This panel closes the rear half of a cabinet's right side, and takes the supplies. Positions are from the panel's centre, seen from outside.

- The side opening is 1,058.4 × 523 mm and is shared with one other panel. The panel's centre lies 264.6 mm from the opening's middle.
- The rails above and below have M5 threads 135 mm left and right of centre, 21 mm behind the outer face.
- A 120 mm fan sits behind, 20 right and 133 up; its holes are 105 mm apart, its bore 116, its hub 44.
- In a row 170 down: an M12 air union 60 left; a mains inlet with a 32 mm barrel, flats 30 apart, 9 right; a signal socket with a 20 mm barrel, flats 18 apart, 82 right.
- Mains parts lie behind: IP20, and the panel must not come off from outside.
- 120 a year.

The panel has to close a welded opening, pass air and hold three fittings, with its screws out of reach. It is a tray of 1.52 mm DC01, laser cut, folded and powder coated.

The face is 527.2 × 522 mm. That leaves 1 mm of height to get it into the opening, to be made up with shims. Flanges 32 mm deep run along all four sides. The upper and lower ones have 6.6 mm holes 21 mm behind the face, so the M5 screws go in from inside.

The fan grille is four rings of arc slots, each 8 mm wide, so the 12.5 mm IP20 probe can't enter. They open about 6,000 mm² in front of the fan's blades, two thirds of its ring.

The inlet and the signal socket get holes with two flats, 0.4 mm larger than their barrels, so they can't turn when a plug is screwed or twisted in. The air union's hole is plain.

CAD program (build123d, mm):

```python
"""Service panel. Its outer face is z = 0, with the flanges toward +Z; seen from outside, X runs to the left and Y up."""

import math
from build123d import *

COVER_BOSS = 12
SIDE = 1160
UNDERSIDE, TOP = 110, 780
TUBE = 50.8
TALL_TUBE = 76.2
PLANK_THICKNESS = 20
SHEET = 1.52
CLEAR = SIDE - 2 * TUBE
FRAME_TOP = TOP - PLANK_THICKNESS
SILL, LINTEL = UNDERSIDE + TUBE, FRAME_TOP - TALL_TUBE
MIDDLE = (SILL + LINTEL) / 2
SHIM = 1
PANEL, PANEL_DEPTH, PANEL_SCREW_IN = (CLEAR / 2 - 2, LINTEL - SILL - SHIM), 32, 21
PANEL_AT, PANEL_MIDDLE, PANEL_SCREWS = CLEAR / 4, MIDDLE - SHIM / 2, 270
FAN_HOLES = 105
FAN_HEIGHT = 555
FAN_OFF = 20
SERVICE_HEIGHT, SERVICE_HOLES = 252, [(205, 12), (274, 32), (347, 20)]
PANEL_PLAY, PANEL_FLAT, PANEL_LUG = 0.4, 1, (2.8, 1.7)
WAYS = {"+X": Vector(1, 0, 0), "-X": Vector(-1, 0, 0), "+Y": Vector(0, 1, 0), "-Y": Vector(0, -1, 0), "+Z": Vector(0, 0, 1), "-Z": Vector(0, 0, -1)}
CLEARANCE = {3: 3.4, 4: 4.5, 5: 5.5, 6: 6.6, 8: 9, 10: 11, 12: 13.5}
CENTRE = (0, 0)
FAR = 600


def spot(way, level, p=CENTRE):
    return Vector({"X": (level, *p), "Y": (p[0], level, p[1]), "Z": (*p, level)}[way[1]])


def polar(radius, angle, about=CENTRE):
    return about[0] + radius * math.cos(math.radians(angle)), about[1] + radius * math.sin(math.radians(angle))


def grid(wide, high, about=CENTRE):
    return [(about[0] + a * wide / 2, about[1] + b * high / 2) for a in (-1, 1) for b in (-1, 1)]


def outline(points, radius=0):
    """A flat face through points; a third number is that corner's own radius."""
    face = Face(Wire.make_polygon([(p[0], p[1], 0) for p in points]))
    for p in points:
        if r := p[2] if len(p) > 2 else radius:
            face = face.fillet_2d(r, [min(face.vertices(), key=lambda v: math.hypot(v.X - p[0], v.Y - p[1]))])
    return face


def oblong(wide, high, radius=0, about=CENTRE):
    a, b, c, d = grid(wide, high, about)
    return outline([a, c, d, b], radius)


def disc(d, about=CENTRE):
    return Face(Wire.make_circle(d / 2, Plane((*about, 0))))


def keyed_round(d, lug=False, play=0):
    """The section of a barrel that can't turn in its sheet, or with play its hole."""
    if lug:
        return (disc(d + play) + oblong(PANEL_LUG[0] + play, 2 * PANEL_LUG[1] + play, 0, (0, d / 2))).face()
    return (disc(d + play) & oblong(d + play - 2 * PANEL_FLAT, 2 * d)).face()


def panel_holes(d, points, lug=False):
    return [Pos(*p) * keyed_round(d, lug, PANEL_PLAY) for p in points]


def sector_slot(radius, wide, start, end, about):
    """A slot along an arc, with round ends."""
    at = lambda r, a: (*polar(r, a, about), 0)
    outer, inner, middle, tip = radius + wide / 2, radius - wide / 2, (start + end) / 2, math.degrees(math.atan(wide / 2 / radius))
    nose = math.hypot(radius, wide / 2)
    return Face(Wire([Edge.make_three_point_arc(at(outer, start), at(outer, middle), at(outer, end)),
                      Edge.make_three_point_arc(at(outer, end), at(nose, end + tip), at(inner, end)),
                      Edge.make_three_point_arc(at(inner, end), at(inner, middle), at(inner, start)),
                      Edge.make_three_point_arc(at(inner, start), at(nose, start - tip), at(outer, start))]))


def prism(axis, face, start, end):
    """A flat face drawn out along X, Y or Z."""
    plane = {"X": Plane.YZ, "Y": Plane.XZ, "Z": Plane.XY}[axis]
    return Solid.extrude(Pos(spot("+" + axis, start)) * (plane * face), WAYS["+" + axis] * (end - start))


def rod(axis, d, start, end, about=CENTRE):
    return prism(axis, disc(d, about), start, end)


def join(*solids):
    add(list(solids))


def remove(*solids):
    add(list(solids), mode=Mode.SUBTRACT)


def bosses(axis, points, start, end, d=COVER_BOSS):
    return [rod(axis, d, start, end, p) for p in points]


def cut_through(*faces):
    extrude(list(faces), FAR / 4, dir=(0, 0, 1), both=True, mode=Mode.SUBTRACT)


def discs(d, points):
    return [disc(d, p) for p in points]


def folded(axis, corners, thickness, start, end):
    """A strip along axis whose outside runs through corners, turning left at each; the inside radius is one thickness."""
    points = [Vector(*c) for c in corners]
    lefts = [Vector(0, 0, 1).cross((b - a).normalized()) for a, b in zip(points, points[1:])]
    inner = [p + (a + b) * (thickness / (1 + a.dot(b))) for p, a, b in zip(points, lefts[:1] + lefts, lefts + lefts[-1:])]
    bent = lambda run, r: [(p.X, p.Y, r * (0 < k < len(run) - 1)) for k, p in enumerate(run)]
    join(prism(axis, outline(bent(points, 2 * thickness) + bent(inner, thickness)[::-1]), start, end))


def tray(wide, high, depth):
    """A face on z = 0, looking down, with four flanges."""
    for axis, span, run in (("X", high / 2, wide / 2 - 2 * SHEET), ("Y", wide / 2, high / 2 - 2 * SHEET)):
        folded(axis, [(-span, depth), (-span, 0), (span, 0), (span, depth)], SHEET, -run, run)


def panel():
    tray(*PANEL, PANEL_DEPTH)
    remove(*bosses("Y", [(s * PANEL_SCREWS / 2, PANEL_SCREW_IN) for s in (-1, 1)], -FAR, FAR, 6.6))


def fan_opening(side):
    about = (side * FAN_OFF, FAN_HEIGHT - PANEL_MIDDLE)
    cut_through(*[sector_slot(r, 8, a + math.degrees(5.5 / r), a + 90 - math.degrees(5.5 / r), about) for r in (20, 31, 42, 53) for a in range(0, 360, 90)])
    cut_through(*discs(CLEARANCE[4], grid(FAN_HOLES, FAN_HOLES, about)))


with BuildPart() as piece:
    panel()
    fan_opening(-1)
    for k, (y, d) in enumerate(SERVICE_HOLES):
        at = [(PANEL_AT - y, SERVICE_HEIGHT - PANEL_MIDDLE)]
        cut_through(*(panel_holes(d, at) if k else discs(d + PANEL_PLAY, at)))

result = piece.part
```
